Two lifting eyes stand on the frame of an underwater vehicle and reach through its hatch. Round each eye, a part must hold the hatch down and line the opening. Heights are from the frame's top face, the datum.

- Hatch: 4 mm plastic, crowned, with a round hole of 49.5 mm about the eye. Its outer face lies at 10 mm on the centre line, and 0.5 mm lower at the hole's port and starboard edges.
- Frame: two M5 threads, 15 mm to each side of the eye's centre. They are bare, for stainless screws set with conductive paste, which bond the aluminium to the vehicle's zinc anodes.
- Eye: a U-bolt with its legs 30 mm apart, fore and aft, on collars 13 mm across. It slides up 20 mm for a shackle.
- The part must come off upward with the eye in place, to free the hatch.
- It holds the hatch only; sling loads go straight into the frame.
- Seawater, ropes and bare hands.
- Needed: 80 a year, two for each vehicle.

A flanged cup does both jobs. Its body is 48 mm across and passes the hatch's hole with 0.75 mm to spare all round. The 54 mm flange sits 10 mm above the frame, just where the hatch's outer face lies on the centre line, and overlaps it by about 2 mm. It holds the crown fore and aft of the eye, and stands about 0.6 mm clear of it at the sides. The body stands on the frame, so tightening the screws doesn't crush the plastic.

The floor is 3 mm thick, with a slot of 44 × 14 mm. Over the two collars the eye measures 43 × 13 mm, so the cup lifts off over it. The M5 screws stand beside the slot, with 5 mm of floor between.

The inside is 45 mm wide, which leaves room for a key on both screws.

It is turned from 6061-T6 bar; the mill then adds slot and holes. The flange's rim is bevelled for ropes and hands, and the piece is tumbled and anodised. The seats under the two screw heads are left bare, so that the anodes protect the cup too.

The model, in build123d:

```python
"""Eye cup. It holds the hatch down, and lifts off over the eye."""

from collections import namedtuple
from build123d import *

SIDES = (1, -1)  # starboard, port
X, Y, Z = Vector(1, 0, 0), Vector(0, 1, 0), Vector(0, 0, 1)
CLEAR = {3: 3.4, 4: 4.5, 5: 5.5, 6: 6.6, 8: 9}
HATCH = (127, 308, 22, 276)  # half width, crown, corner radius, height of the corner's centre
PLATE = 12
EYE_CUP = (48, 45, 54, 3)
CUP_SCREW_X = 15
EYE_PITCH = 30
EYE_COLLAR = (13, 2)
SPINE_Z = 286
SPINE_TOP = SPINE_Z + PLATE


def at(point, way=Z, side=None):
    """A place at point, with its z along way and its x along side."""
    way = Vector(way).normalized()
    side = side or (Y if abs(way.X) > 0.9 else X)
    return Plane(point, x_dir=Vector(side) - way * way.dot(Vector(side)), z_dir=way).location


def on_top(points, z):
    return [at((x, y, z)) for x, y in points]


def both(points):
    return [(s * x, y) for s in SIDES for x, y in points]


Holes = namedtuple("Holes", "places d depth tap thread pitch sink ream", defaults=(0, 0, 0, 0, 0))


def clear(places, m, depth):
    return Holes(places, CLEAR[m], depth + 1)


def drill(groups):
    """Puts the holes into the piece that is being built."""
    for g in groups:
        r = (g.ream or g.d) / 2
        mouth = [(r, 3)]
        if g.tap:
            mouth = [(r, -g.thread), (g.tap / 2, -g.thread), (g.tap / 2, 3)]
        if g.sink:
            mouth = [(r, r - g.sink / 2), (g.sink / 2 + 1, 1)]
        cutter = Solid.revolve(outline([(0, -g.depth), (r, -g.depth), *mouth, (0, mouth[-1][1])], Plane.XZ), 360, Axis.Z)
        add([p * Rot(0, 0, 40) * cutter for p in g.places], mode=Mode.SUBTRACT)


def outline(points, plane=Plane.XY):
    """A face through corners; a corner with a third number is reached by an arc of that radius."""
    with BuildSketch(plane) as sketch:
        with BuildLine():
            for a, b in zip([points[-1], *points], points):
                if len(b) > 2:
                    RadiusArc(a[:2], b[:2], b[2])
                elif a[:2] != b:
                    Line(a[:2], b)
        make_face()
    return sketch.sketch.face()


def turned(section):
    """Revolves a half section of (radius, z) about z, in the piece that is being built."""
    revolve(outline(section, Plane.XZ), Axis.Z)


EYE_CUP_H = HATCH[1] - SPINE_TOP
EYE_CUP_OUTSIDE = [(EYE_CUP[2] / 2 - 1.5, EYE_CUP_H + 2), (EYE_CUP[2] / 2, EYE_CUP_H + 0.5), (EYE_CUP[2] / 2, EYE_CUP_H),
                   (EYE_CUP[0] / 2, EYE_CUP_H), (EYE_CUP[0] / 2, 0)]
EYE_CUP_INSIDE = [(EYE_CUP[1] / 2 + 0.5, EYE_CUP_H + 2), (EYE_CUP[1] / 2, EYE_CUP_H + 1.5), (EYE_CUP[1] / 2, EYE_CUP[3])]
EYE_SLOT, CUP_SCREWS = (EYE_PITCH + EYE_COLLAR[0] + 1, EYE_COLLAR[0] + 1), both([(CUP_SCREW_X, 0)])
EYE_CUP_HOLES = [clear(on_top(CUP_SCREWS, EYE_CUP[3]), 5, EYE_CUP[3])]

with BuildPart() as part:
    turned([(0, 0), *EYE_CUP_OUTSIDE[::-1], *EYE_CUP_INSIDE, (0, EYE_CUP[3])])
    with BuildSketch():
        SlotOverall(*EYE_SLOT, rotation=90)
    extrude(amount=EYE_CUP[3], mode=Mode.SUBTRACT)
    drill(EYE_CUP_HOLES)

result = part.part
```
